In a press tool's forming section (12 a year, oily), this 332 × 386 mm plate, centred on (-333,0) from the tool's middle, locates the tools on a hard plate, riser and shoe, which take its M10 screws at (-425,±172), (-263,±172), (-290,±20) and its 10 mm dowels at (-378,-175), (-298,175). Through it pass 25 mm springs at (-450,±65), (-380,±150), (-280,±150), (-228,±20), (-327,0), (-401,0) and 12 mm bolts at (-474,±127), (-334,±170), (-220,±155); it holds 20 mm guide pins with 23 × 5 heads at (-473,168), (-193,±168), (-466,-168), 10 mm pilots with 13 × 5 heads at (-179,0), (-253,0), 10 mm stop shanks at (-475,±88), (-200,0) and a 13 × 22 punch at (-475,0), stripped with 1.8 kN and screwed from behind, through the hard plate, with one M6. Forming blocks 72 mm long at x = -218, -290, -362 fill y = ±(66–142), ±(52–127), ±(38–127), using M10 at x ±21, y = ±79, ±65, ±64 and M6 at (-242,±125), (-194,±125), (-376,±117), (-276,±117); 30 mm spring-pilot heads reach its face at (-327,0), (-401,0), with 3 mm overtravel.

The fixed tools take their position from this plate, so every seat is machined from one zero. C45, milled, wire-cut and ground, is hard enough because the hard plate behind takes the blows.

Pins and pilots press in from behind. Their 5 mm deep head recesses trap them against that plate, so stripping cannot pull them out. The parting punch stands in a through window with 0.015 mm a side, which only locates it; its M6 screw holds it against stripping.

The forming blocks sit in seats 5 mm deep, 0.03 mm wider than the blocks across the strip. The seats run 7 mm past the block ends, so the cutter's 6.5 mm corners stay clear. At 22 mm thick, the plate keeps 17 mm under the seats for M10 threads.

Wells 32 mm wide and 6 mm deep swallow the spring-pilot heads on overtravel. Six M10 screws and two 10 mm dowels hold the plate to the shoe, and two M10 holes serve for lifting it and jacking it off its dowels.

The model, in CadQuery:

```python
"""Form punch plate."""

import cadquery as cq


def both(*places):
    """Places on both sides of the strip's centre line."""
    return [(x, side * y) for x, y in places for side in (-1, 1)]


def around(middle, offsets):
    return [(middle + dx, dy) for dx, dy in offsets]


def prism(x, y, z, length, width, height, radius):
    return (
        cq.Workplane("XY", origin=(x, y, z))
        .rect(length, width)
        .extrude(height)
        .edges("|Z")
        .fillet(radius)
    )


PLATE_L, PLATE_W, SEAM, PLATE_CHAMFER = 332, 386, 1, 0.8
HOLDER_T = 22
PITCH, FIRST_STATION = 74, 450
STATION = [FIRST_STATION - n * PITCH for n in range(14)]
BETWEEN = [x - PITCH / 2 for x in STATION]
CLEAR = {6: 6.6, 8: 9, 10: 11}
COUNTERBORE = {6: 11, 8: 14, 10: 17.5}
SCREW_SINK = 11
DOWEL_D = 10
DOWEL_TIGHT = -0.01
BOLT_HOLE = 14
SPRING_HOLE = 26
PIN_D = 20
PIN_HEAD_D = 23
PIN_X, PIN_Y = 140, 168
HEAD_H, HEAD_PLAY, HEAD_ROUND = 5, 1, 0.5
SHANK_D = 10
PUNCH_HEAD_D = 13
BYPASS = 0.5  # where two cuts meet, one steps across the other, and leaves neither cusp nor sliver
SLIT_PUNCH_L = 12
PARTING_PUNCH_L, PARTING_PUNCH_W, PARTING_PUNCH_R = SLIT_PUNCH_L + 2 * BYPASS, 22, 1
SEAT_PLAY = 0.015
FORM_L = 72
FORM_SCREW_X = 21
FORM_SINK = 5
# x, inner, width, screw_y
LIP_BLOCK = (STATION[10] + FORM_L, 66, 39, 13)
STEP_BLOCK = (STATION[10], 52, 38, 13)
FLANGE_BLOCK = (STATION[10] - FORM_L, 38, 52, 26)
FORM_BLOCKS = [LIP_BLOCK, STEP_BLOCK, FLANGE_BLOCK]
HEEL_W = 37
# x, inner, screw_x, screw_y
SHORT_HEEL = (LIP_BLOCK[0], LIP_BLOCK[1] + LIP_BLOCK[2], 24, 20)
LONG_HEEL = (STEP_BLOCK[0] - FORM_L / 2, STEP_BLOCK[1] + STEP_BLOCK[2], 50, 27)
SEAT_RUNOUT = 7  # a seat fits its insert and heel across the strip, and runs on past their ends
FORM_SCREWS = both(*[
    (x + side * FORM_SCREW_X, inner + screw_y)
    for x, inner, width, screw_y in FORM_BLOCKS for side in (-1, 1)
])
HEEL_SCREWS = both(*[
    (x + side * screw_x, inner + screw_y)
    for x, inner, screw_x, screw_y in (SHORT_HEEL, LONG_HEEL) for side in (-1, 1)
])
SPRUNG_WELL_D = 32
SPRUNG_WELL_DEPTH = 6

middle = -PLATE_L - SEAM
front_pins = (-133, PIN_X)  # one off its place lets the stripper go on one way only
through_bolts = both((-474, 127), (-334, 170))
blind_bolts = both((-220, 155))  # they hold the inner end level against its springs
bolts = through_bolts + blind_bolts
springs = both((-450, 65), (-380, 150), (-280, 150), (-228, 20))
stops = [*both((-475, 88)), (-200, 0)]
pilots = [(x, 0) for x in BETWEEN[8:10]]
sprung_pilots = [(x, 0) for x in BETWEEN[10:12]]
pins = around(middle, [(-PIN_X, PIN_Y), (PIN_X, PIN_Y), *[(x, -PIN_Y) for x in front_pins]])
screws = around(middle, both((-92, 172), (70, 172))) + both((STATION[10], 20))
dowels = around(middle, [(-45, -175), (35, 175)])
eyes = around(middle, [(-30, 172), (30, -172)])  # M10, to lift the punch plate and to jack it off its dowels

holder = (
    cq.Workplane("XY")
    .box(PLATE_L, PLATE_W, HOLDER_T, centered=(True, True, False))
    .translate((middle, 0, 0))
    .faces(">Z")
    .edges()
    .chamfer(PLATE_CHAMFER)
)

holder = (
    holder.faces(">Z").workplane(origin=(0, 0, HOLDER_T))
    .pushPoints(springs).hole(SPRING_HOLE)
    .pushPoints(sprung_pilots).cboreHole(SPRING_HOLE, SPRUNG_WELL_D, SPRUNG_WELL_DEPTH)
    .pushPoints(bolts).hole(BOLT_HOLE)
    .pushPoints(screws).cboreHole(CLEAR[10], COUNTERBORE[10], SCREW_SINK)
    .pushPoints(dowels).hole(DOWEL_D + DOWEL_TIGHT)
    .pushPoints(pins).hole(PIN_D)
    .pushPoints(pilots + stops).hole(SHANK_D)
    .pushPoints(eyes).hole(10)
    .pushPoints(FORM_SCREWS).hole(10)
    .pushPoints(HEEL_SCREWS).hole(6)
)

pin_heads = cq.Workplane("XY").pushPoints(pins).circle((PIN_HEAD_D + HEAD_PLAY) / 2).extrude(HEAD_H)
holder = holder.cut(pin_heads)

punch_head_r = (PUNCH_HEAD_D + HEAD_PLAY) / 2
punch_head = (
    cq.Workplane("XZ")
    .polyline([
        (0, 0),
        (punch_head_r, 0),
        (punch_head_r, HEAD_H),
        (SHANK_D / 2 + HEAD_ROUND, HEAD_H),  # clears the radius under the heads
        (SHANK_D / 2, HEAD_H + HEAD_ROUND),
        (0, HEAD_H + HEAD_ROUND),
    ])
    .close()
    .revolve(360, (0, 0, 0), (0, 1, 0))
)
for x, y in pilots:
    holder = holder.cut(punch_head.translate((x, y, 0)))

holder = holder.cut(prism(
    BETWEEN[12], 0, 0,
    PARTING_PUNCH_L + 2 * SEAT_PLAY, PARTING_PUNCH_W + 2 * SEAT_PLAY, HOLDER_T,
    PARTING_PUNCH_R + SEAT_PLAY,
))

for x, inner, width, screw_y in FORM_BLOCKS:
    for side in (-1, 1):
        holder = holder.cut(prism(
            x, side * (inner + (width + HEEL_W) / 2), HOLDER_T - FORM_SINK,
            FORM_L + 2 * SEAT_RUNOUT, width + HEEL_W + 2 * SEAT_PLAY, FORM_SINK,
            6.5,
        ))

result = holder
```
